The lift shaft at the top of a palletizing robot runs in two upright plates, and a roof must tie their tops together. Measured from the column's turning axis, the uprights reach from 160 mm in front to 10 behind; they are 15 thick with 316 between them. Two guide tubes, 30 square and 286 apart, end under the roof 177 in front. The chains pull down on the shaft with up to 5 kN.

The roof also holds a 2 mm sheet cover, by four M6 screws 120 in front and 30 behind, 240 apart, and from below a bellows frame 3 mm thick, by two M5 screws 228 in front, 280 apart. The cover is 380 wide inside, and the frame's front edge is 240 in front. Sixty a year, in dusty air.

One flat plate does all of this: welded across both uprights, it ties them into a frame, so that they cannot lean apart under the shaft and resist leaning sideways together.

It is S235, 300 × 372 × 10. The width covers the uprights' outer faces and leaves 4 mm to the cover on either side. The front edge lies above the bellows frame's own edge, and the rear one is 30 mm past the last screws.

The thickness comes from the threads. M6 × 12 screws pass 2 mm of cover and have all 10 mm of plate to hold in; M5 × 10 screws from below have 7. So no nuts are needed where nobody can reach them later.

The outline is laser-cut and its edges are broken by 0.4. The six threaded holes are made in a jig.

The part in build123d (millimetres):

```python
"""Head roof."""

import math
from build123d import *

def grid(xs, ys):
    return [(x, y) for x in xs for y in ys]


EDGE_BREAK = 0.4  # on the cut edges that a hand meets, of pieces that aren't tumbled
ROOF_T, ROOF_REAR, ROOF_Y = 10, 60, 186
ROOF_SCREWS = grid((-120, 30), (-120, 120))
FOLD_FRONT = -240
FRAME_SCREWS = grid((-228,), (-140, 140))


def outline(corners):
    """A face through corners (x, y) or (x, y, radius)."""
    spots, ends = [Vector(c[0], c[1]) for c in corners], []
    for k, (p, corner) in enumerate(zip(spots, corners)):
        if len(corner) == 2:
            ends.append((p, None, p))
            continue
        a, b = (spots[k - 1] - p).normalized(), (spots[(k + 1) % len(spots)] - p).normalized()
        half, r = math.acos(a.dot(b)) / 2, corner[2]
        ends.append((p + a * (r / math.tan(half)), p + (a + b).normalized() * (r / math.sin(half) - r), p + b * (r / math.tan(half))))
    edges = []
    for (start, middle, end), following in zip(ends, ends[1:] + ends[:1]):
        edges += [Edge.make_three_point_arc(start, middle, end)] if middle else []
        edges += [Edge.make_line(end, following[0])]
    face = Face(Wire(edges))
    return face if face.normal_at().Z > 0 else -face


def span(x0, x1, y0, y1, r=0):
    return outline([(x, y, r) if r else (x, y) for x, y in ((x0, y0), (x1, y0), (x1, y1), (x0, y1))])


def cut_holes(spots, d):
    with Locations(*spots):
        Circle(d / 2, mode=Mode.SUBTRACT)


def cut_edges(faces):
    """The rim and the windows of these faces of a sheet, without the lines of its bends and its screws' holes."""
    edges = [e for face in faces for wire in face.wires() if wire.length > 100 for e in wire.edges()]
    return ShapeList(e for e in edges if edges.count(e) == 1)


def broad_faces(sheet, thickness):
    """A sheet's two sides, without the faces that are cut across it."""
    return sheet.faces().filter_by(lambda face: all(abs(e.length - thickness) > 0.1 for e in face.edges()))


def break_edges(edges, size):
    """At size 0 they stay as the laser leaves them."""
    if size:
        chamfer(edges, size)


edge = EDGE_BREAK

with BuildPart() as roof:
    with BuildSketch():
        add(span(FOLD_FRONT, ROOF_REAR, -ROOF_Y, ROOF_Y, 2))
        cut_holes(ROOF_SCREWS, 6)
        cut_holes(FRAME_SCREWS, 5)
    extrude(amount=ROOF_T)
    break_edges(cut_edges(broad_faces(roof, ROOF_T)), edge)

result = roof.part
```
